This is a lower link between the spine and a track of a 4.3 t tracked carrier. It swings 48° as the carrier levels itself.

- Two parallel pin axes, 420 mm apart. On each, a steel bearing sleeve of 49.8 mm outside diameter and 194.5 mm length passes through the link and is joined to it.
- The link's middle lies 31.5 mm outward of the sleeves' middle. The lugs on either side leave 203 mm.
- The track beam's face lies 51 mm beyond the outer pin axis. The link must clear it over the whole swing.
- A flat 6 mm tie plate joins the underside from 70 to 290 mm from the inner pin.
- Loads: 60 kN pull along the link, and 4 kN sideways along the pins from the track's drive.
- Outdoor use, in mud and rain.
- 480 a year.

The link is mainly in tension, with some sideways bending, so a closed section suits it. I saw it from 120 x 70 x 5 mm S355 hollow section, 488 mm long, and drill 50 mm holes through both side walls for the sleeves.

The 120 mm side lies along the pins, because the drive bends the link that way: 4 kN x 420 mm = 1.7 kN m, about 60 MPa across a sleeve hole. Some 1,260 mm² remains there, so the 60 kN pull adds 48 MPa. Both figures leave out the help of the welded sleeve.

Both ends are cut square, 34 mm beyond the pin axes. That leaves 9 mm of wall outside each hole. The end's corner is then 49 mm from the pin axis, so it passes the track beam at 51 mm without a mitre. The flat underside takes the tie plate. Cut edges are broken.

The model, in build123d:

```python
"""Lower arm."""

import math
from build123d import *

ARM_L = 420
ARM_TUBE = (120, 70, 5)
ARM_OVER = 34
SLEEVE_D = 50


def closed(bends):
    """A face from (start, middle, end) of each arc round it, joined by lines."""
    edges = []
    for (a, m, b), (following, _, _) in zip(bends, bends[1:] + bends[:1]):
        if (a - b).length > 1e-6:
            edges.append(Edge.make_three_point_arc(a, m, b))
        if (b - following).length > 1e-6:
            edges.append(Edge.make_line(b, following))
    face = Face(Wire(edges))
    return face if face.normal_at().Z > 0 else -face


def outline(*corners):
    """A polygon; a third number rounds that corner."""
    points, bends = [Vector(*c[:2]) for c in corners], []
    for k, (p, corner) in enumerate(zip(points, corners)):
        r = corner[2] if len(corner) > 2 else 0
        u, v = (points[k - 1] - p).normalized(), (points[(k + 1) % len(points)] - p).normalized()
        half = math.radians(u.get_angle(v)) / 2
        bends.append((p + u * (r / math.tan(half)), p + (u + v).normalized() * (r / math.sin(half) - r), p + v * (r / math.tan(half))) if r else (p, p, p))
    return closed(bends)


def corner_radius(section):
    return 2 * section[2] if section[2] < 5 else 1.5 * section[2]


def tube_section(section):
    """A rectangular hollow section (width, height, wall) about the origin."""
    w, h, wall = section
    with BuildSketch(mode=Mode.PRIVATE) as sketch:
        RectangleRounded(w, h, corner_radius(section))
        RectangleRounded(w - 2 * wall, h - 2 * wall, corner_radius(section) - wall, mode=Mode.SUBTRACT)
    return sketch.sketch


DOWN = (Align.CENTER, Align.CENTER, Align.MAX)
tapped = []
tip = ARM_OVER
mitre = 0

half = ARM_TUBE[1] / 2
slope = half * math.tan(math.radians(mitre))
with BuildPart() as arm:
    with BuildSketch(Plane.XZ.offset(ARM_OVER)):
        add(tube_section(ARM_TUBE))
    extrude(amount=-ARM_OVER - ARM_L - tip - slope)
    with BuildSketch(Plane.YZ):
        add(outline((-ARM_OVER, -half), (ARM_L + tip + slope, -half), (ARM_L + tip - slope, half), (-ARM_OVER, half)))
    extrude(amount=ARM_TUBE[0], both=True, mode=Mode.INTERSECT)
    with BuildSketch(Plane.YZ), Locations((0, 0), (ARM_L, 0)):
        Circle(SLEEVE_D / 2)
    extrude(amount=ARM_TUBE[0], both=True, mode=Mode.SUBTRACT)
    for x, y, d in tapped:
        with Locations((x, y, ARM_TUBE[1] / 2)):
            Cylinder(d / 2, ARM_TUBE[2], align=DOWN, mode=Mode.SUBTRACT)

result = arm.part
```
